- Needed: 20,000 a year, for a small servo used in rain and wet grass.
- The part closes the servo's underside and keeps its circuit board up on its ledges. Datum: centre of the base, y lengthwise, z up.
- Middle case: seam at z 1.7, outline there 14.74 × 32.74. Its hollow is 12.7 wide, from y −14.6 to 15.35, with cut corners. A soft 0.5 mm cord ring runs round the hollow.
- Four 1.6 mm screws on 11.6 × 29.6, heads 2.4 × 0.5, which must not stand below the base.
- Board: underside z 2.3, from y −13.4 back; soldered pins reach down to z 1.7.
- Socket window in the −y wall, open at the seam: 7.77 wide at z 1.7, 6.57 at z 3.1, where the socket begins. Close it below the socket. The socket's rubber seal runs from y −15.35 to −13.5, with its foot on the cover at z 1.7.

Everything here can open straight up or down, so a plain two-plate mould does it, in the glass-filled nylon that suits a thin, wet, screwed cover.

The floor is 1 mm thick and leaves 0.7 mm under the soldered pins. A lip 0.8 mm wide rises into the hollow with 0.05 mm of play. It locates the cover, and its top at z 2.2 backs the board from 0.1 mm below. It starts behind y −13.3, clear of the socket's seal.

The cord lies in a groove 0.4 mm deep, so the shut seam squeezes it by 20%.

A tongue fills the window up to z 3.0. It follows the window's flare with 0.05 mm of play, so it finds its place as the cover goes on.

Open recesses at the corners, 0.7 mm deep, sink the screw heads by 0.2 mm and keep 1 mm of nylon under them.

The part in build123d (millimetres):

```python
"""Bottom cover."""

from math import radians, sqrt, tan
from build123d import *

CASE_L = 33
CASE_W = 15
CORNER_R, WALL, DRAFT = 1.0, 1.0, 0.5
LOWER_SEAM, SEAM = 1.7, 16.5
EDGE_R = 0.4
BASE_BEVEL, BASE_BEVEL_H, RECESS_D, RECESS_H = 0.8, 1.4, 2.9, 0.7
WINDOW_W, WINDOW_TOP, WINDOW_FLARE = 6.5, 7.0, 0.6
ROOM_CHAMFER, ROOM_R = 4.2, 1.5  # the room's cut corners hold the screw posts
INSIDE_R = 0.25
LOWER_INSET = 0.15  # the middle case's hollow is this much narrower on each side than WALL alone would leave it
FRONT_SET = 0.75  # and this much shorter at the socket end, where its wall bears on the socket's seal
FLOOR_T = 1.0
LIP_W = 0.8
LIP_PLAY = 0.05
GROOVE_W = 0.66
GROOVE_H = 0.4
SCREW_PITCH = (11.6, 29.6)
SCREW_FREE = 1.8
SEAT_PLAY = 0.05
FLOAT = 0.05
BOARD_T = 0.8
BOARD_Z = 2.3
BOARD_TOP = BOARD_Z + BOARD_T
BOARD_PLAY = 0.1
BOARD_FRONT = -13.4
SEAL_Y = -15.35
ABOVE = (Align.CENTER, Align.CENTER, Align.MIN)


def level(z):
    return Plane.XY.offset(z)


def drafted(height):
    """How far a wall leans in over this height."""
    return height * tan(radians(DRAFT))


def case_outline(inset=0.0):
    with BuildSketch(mode=Mode.PRIVATE) as outline:
        RectangleRounded(CASE_W - 2 * inset, CASE_L - 2 * inset, CORNER_R - inset)
    return outline.sketch


def room_outline(inset=0.0, front=0.0):
    """The room inside the walls: an octagon that passes inside the four case screws, cut short by front at the socket end."""
    with BuildSketch(mode=Mode.PRIVATE) as outline:
        Rectangle(CASE_W - 2 * (WALL + inset), CASE_L - 2 * (WALL + inset))
        chamfer(outline.vertices(), ROOM_CHAMFER - inset * (2 - sqrt(2)))
        if front:
            add(behind(WALL + inset + front - CASE_L / 2), mode=Mode.INTERSECT)
        fillet(outline.vertices(), ROOM_R - inset)
    return outline.sketch


def behind(y):
    """All of the case's plan that lies beyond y."""
    with BuildSketch(mode=Mode.PRIVATE) as plan:
        with Locations((0, y)):
            Rectangle(CASE_W, CASE_L, align=(Align.CENTER, Align.MIN))
    return plan.sketch


def room(inset, mouth_z, end_z, front=0.0):
    """The drafted hollow of a case moulding, rounded at its closed end."""
    with BuildPart(mode=Mode.PRIVATE) as hollow:
        extrude(level(mouth_z) * room_outline(inset, front), end_z - mouth_z, taper=DRAFT)
        fillet(hollow.edges().group_by(Axis.Z)[-1 if end_z > mouth_z else 0], INSIDE_R)
    return hollow.part


def band(inset, width, front=0.0):
    """A strip of this width that follows the room, inward from the inset."""
    return room_outline(inset, front) - room_outline(inset + width, front)


def window_outline(top, play=0.0):
    """The socket's window seen from outside, up to top: it flares from the socket down to the lower seam."""
    half, edge = WINDOW_W / 2 - play, WINDOW_W / 2 - play + drafted(WINDOW_TOP - BOARD_TOP)
    side = [(edge + WINDOW_FLARE, LOWER_SEAM), (edge, min(top, BOARD_TOP)), *[(half, top)] * (top > BOARD_TOP)]
    with BuildSketch(mode=Mode.PRIVATE) as outline:
        Polygon(*side, *[(-x, z) for x, z in reversed(side)], align=None)
    return outline.sketch


inset = drafted(SEAM - LOWER_SEAM)
lip_inset, lip_top = LOWER_INSET + LIP_PLAY, BOARD_Z - BOARD_PLAY
with BuildPart() as cover:
    extrude(level(BASE_BEVEL_H) * case_outline(inset), LOWER_SEAM - BASE_BEVEL_H)
    with BuildSketch():
        RectangleRounded(CASE_W - 2 * (inset + BASE_BEVEL), CASE_L - 2 * (inset + BASE_BEVEL), EDGE_R)
    with BuildSketch(level(BASE_BEVEL_H)):
        add(case_outline(inset))
    loft(ruled=True)
    # Corner recesses for the screw heads
    with BuildSketch():
        with GridLocations(SCREW_PITCH[0] + RECESS_D, SCREW_PITCH[1] + RECESS_D, 2, 2):
            RectangleRounded(2 * RECESS_D, 2 * RECESS_D, RECESS_D / 2)
    extrude(amount=RECESS_H, mode=Mode.SUBTRACT)
    with GridLocations(*SCREW_PITCH, 2, 2):
        Cylinder(SCREW_FREE / 2, LOWER_SEAM, align=ABOVE, mode=Mode.SUBTRACT)
    # Seal groove, which passes under the socket's seal, and the lip that locates the cover and backs the board
    extrude(level(LOWER_SEAM) * band(lip_inset - GROOVE_W, GROOVE_W, FRONT_SET), -GROOVE_H, mode=Mode.SUBTRACT)
    extrude(level(LOWER_SEAM) * (room_outline(lip_inset) & behind(BOARD_FRONT + 2 * FLOAT)), lip_top - LOWER_SEAM)
    chamfer(cover.edges().group_by(Axis.Z)[-1], 0.15)
    add(room(lip_inset + LIP_W, BOARD_Z, FLOOR_T, FRONT_SET), mode=Mode.SUBTRACT)
    # Tongue that closes the window under the socket
    extrude(Plane.XZ.offset(CASE_L / 2 - inset) * window_outline(BOARD_TOP - 2 * FLOAT, SEAT_PLAY), CASE_L / 2 - inset + SEAL_Y - FLOAT, dir=(0, 1, 0))

result = cover.part
```
